We need the shell over a robot forearm's drives and wiring. Zero is the elbow axis at the seam, x toward the tool shaft at 250. The forearm's upstand inside the seam has round ends of radius 50.4 at the elbow and 45.4 at the shaft, joined by tangents. M4 screws enter its sides 4.5 up, at x 17.5, 111.5 and 230.5.

Under it stand an elbow motor to 86 up, a metal shelf at 129 round the elbow and on to x 52, with a tab for the lid at x 82 to 98, two 40 mm motors at x 156 and 202 to 179 up, and a stop cage round the shaft to 267 up. The cage's foot, centred on the shaft, is 40 along x and 64 across with 8 mm corners, up to 69; above that the cage reaches 28 at its two ears, but only 19 toward the front. A cable plate 80 across sits over the elbow with a 55.5 mm spigot and three M3 screws on 70, the first at 60° from x. A lid, 64 by 73 from x 34, gives access to plugs. Stay below 380. It guards live cables and lifts straight off. 200 a year, one hard tool allowed.

The cage makes the shell over 270 mm deep and only about 100 wide, too deep to vacuum form, and printing 200 a year would cost far more than a mould's share. So the one tool goes here: flame-retardant ABS, parted at the seam and fed through a sprue on the roof, then painted.

The wall is 3 mm, and the sides have 1° of draft, so the shell leaves the mould and lifts off the drives in the same direction. A low deck at 132 mm rests on the shelf, so the cable plate's screws clamp it against metal. Only the two small motors and the cage get the tower, which is 318 mm high with a sloping back and front and a 5 mm step in its sides.

The rim's six notches are open at the bottom and slide over loosened screws. On the deck a 1 mm recess seats the cable plate. Its 56 mm hatch joins the lid's opening through a neck 44 wide, where the cables lie.

CAD program (CadQuery, mm):

```python
"""Cover."""

import math
import cadquery as cq

L2 = 250
PLATE_R = (55, 50)
RIM_R, RIM_H, RIM_DRAFT, RIM_EDGE = (54.2, 49.2), 19, 2, 3
SKIN, RIM_PLAY = 3, 0.5  # the cover's wall, and its play on the plate at the seam
UPSTAND_R = tuple(r - SKIN - RIM_PLAY - 0.3 for r in RIM_R)
SHELL_R, SHELL_DRAFT, SHELL_EDGE, STEP = (49, 42), 1, 5, 5
DECK_H, TOWER_H = 132, 318  # above the seam
BACK_X, BACK_LEAN, BACK_BLEND, BACK_ROUND = 126, 9.5, 28, 38  # back of the tower, where it would meet the deck
BEVEL_X, BEVEL_LEAN, BEVEL_ROUND = 244, 32, 22  # front of the tower, where it would meet the top
STEP_LINE = [(215, 330), (217, 218), (261, 99), (292, 57)]  # edge of the step along the tower's side: x, height
RIM_SCREWS, RIM_SCREW_H, RIM_NOTCH = (17.5, 111.5, 230.5), 4.5, 5
TOP_SCREWS, TOP_HOLE = (70, 3, 60), 4
HATCH = 56
GLAND_PLATE_D = 80
GLAND_PLATE_SUNK = 1
GLAND_PLATE_PLAY = 0.5
LID_X = (34, 98)
LID_W = 73
LID_R = 4
LID_PLAY = 0.4
NECK_W = 44


def link_plan(radii, length, less=0.0):
    """Two round ends, joined by their tangents."""
    a, b = radii[0] - less, radii[1] - less
    s = (a - b) / length
    c = math.sqrt(1 - s * s)
    return (
        cq.Workplane("XY")
        .moveTo(a * s, a * c)
        .threePointArc((-a, 0), (a * s, -a * c))
        .lineTo(length + b * s, -b * c)
        .threePointArc((length + b, 0), (length + b * s, b * c))
        .close()
    )


def flank(radii, x, side, z):
    """A place on the forearm's straight side, looking out."""
    s = (radii[0] - radii[1]) / L2
    c = math.sqrt(1 - s * s)
    return cq.Plane(origin=(x, side * (radii[0] - x * s) / c, z), xDir=(0, 0, 1), normal=(s, side * c, 0))


def lean(degrees, height):
    return height * math.tan(math.radians(degrees))


def rim_places(radii, z):
    return [flank(radii, x, side, z) for side in (-1, 1) for x in RIM_SCREWS]


def side_view(less, bevel):
    """Deck and tower from the side, as a block across the forearm."""
    deck, roof = DECK_H - less, TOWER_H - less
    back = BACK_X + less / math.cos(math.radians(BACK_LEAN)) - lean(BACK_LEAN, less)
    front = BEVEL_X - lean(45 - BEVEL_LEAN / 2, less)
    crown, far = back + lean(BACK_LEAN, roof - deck), 2 * L2
    rounds = [((back, deck), BACK_BLEND + less), ((crown, roof), BACK_ROUND - less)]
    if bevel:
        ahead = [(front, roof), (front + lean(BEVEL_LEAN, roof + 1), -1)]
        rounds.append(((front, roof), BEVEL_ROUND - less))
    else:
        ahead = [(far, roof), (far, -1)]
    block = (
        cq.Workplane("XZ", origin=(0, 2 * PLATE_R[0], 0))
        .polyline([(-L2, -1), (-L2, deck), (back, deck), (crown, roof), *ahead])
        .close()
        .extrude(4 * PLATE_R[0])
    )
    for (x, z), r in rounds:
        block = block.edges("|Y").edges(cq.selectors.NearestToPointSelector((x, 0, z))).fillet(r)
    return block


def shell_body(less, inset, edge):
    """A drafted upright body under the side view, with its upper edges rounded."""
    return (
        link_plan(SHELL_R, L2, less + inset - lean(SHELL_DRAFT, RIM_H))
        .extrude(TOWER_H + 1, taper=SHELL_DRAFT)
        .intersect(side_view(less, bool(inset)))
        .faces()
        .filter(lambda f: f.normalAt().z > 0.1)
        .edges("not |Y")
        .fillet(edge)
    )


def cover_body(less=0.0):
    """The cover's outside, or with less = SKIN its inside."""
    # ahead of the step only the slimmer column is left; the step slopes back toward the flanks
    ahead = [*STEP_LINE, (STEP_LINE[-1][0] + 15, STEP_LINE[-1][1] - 20), (2 * L2, RIM_H), (2 * L2, STEP_LINE[0][1])]
    rows = [(-50, 18), (-32, 0), (32, 0), (50, 18)]
    step = cq.Solid.makeLoft(
        [cq.Wire.makePolygon([cq.Vector(x - back - 1.3 * less, y, z) for x, z in ahead], close=True) for y, back in rows],
        True,
    )
    front = (
        cq.Workplane("YZ", origin=(STEP_LINE[0][0] - 25, 0, 0))
        .rect(4 * PLATE_R[0], 3 * TOWER_H)
        .extrude(L2)
    )
    column = shell_body(less, STEP, SHELL_EDGE - 1 - less).intersect(front)
    if less:
        rim = link_plan(UPSTAND_R, L2, -RIM_PLAY).extrude(RIM_H - less - 1, taper=SHELL_DRAFT)
    else:
        rim = link_plan(RIM_R, L2).extrude(RIM_H, taper=RIM_DRAFT).faces(">Z").edges().fillet(RIM_EDGE)
    body = shell_body(less, 0, SHELL_EDGE - less).cut(step).union(column).union(rim)
    if not less:  # recess for the gland plate
        recess = (
            cq.Workplane("XY", origin=(0, 0, DECK_H))
            .circle(GLAND_PLATE_D / 2 + GLAND_PLATE_PLAY)
            .extrude(-GLAND_PLATE_SUNK)
        )
        body = body.cut(recess)
    return body


def lid_plan(play=0.0):
    return (
        cq.Sketch()
        .rect(LID_X[1] - LID_X[0] + 2 * play, LID_W + 2 * play)
        .vertices()
        .fillet(LID_R + play)
        .reset()
        .moved(cq.Location(cq.Vector(sum(LID_X) / 2, 0, 0)))
    )


cover = cover_body().cut(cover_body(SKIN))

# hatch, neck and the lid's opening
deck = cq.Workplane("XY", origin=(0, 0, DECK_H))
hatch = deck.circle(HATCH / 2).extrude(-2 * SKIN)
neck = deck.center(sum(LID_X) / 4, 0).rect(sum(LID_X) / 2, NECK_W).extrude(-2 * SKIN)
lid = deck.placeSketch(lid_plan(LID_PLAY)).extrude(-2 * SKIN)
cover = cover.cut(hatch.union(neck).union(lid))

screw_circle, screw_count, first_angle = TOP_SCREWS
cover = cover.cut(
    deck.polarArray(screw_circle / 2, first_angle, 360, screw_count).circle(TOP_HOLE / 2).extrude(-2 * SKIN)
)

# the rim's notches slide over its loosened screws
for place in rim_places(UPSTAND_R, RIM_SCREW_H):
    notch = (
        cq.Workplane(place)
        .center(-RIM_SCREW_H, 0)
        .slot2D(2 * RIM_SCREW_H + RIM_NOTCH, RIM_NOTCH)
        .extrude(2 * SKIN)
    )
    cover = cover.cut(notch)

result = cover
```
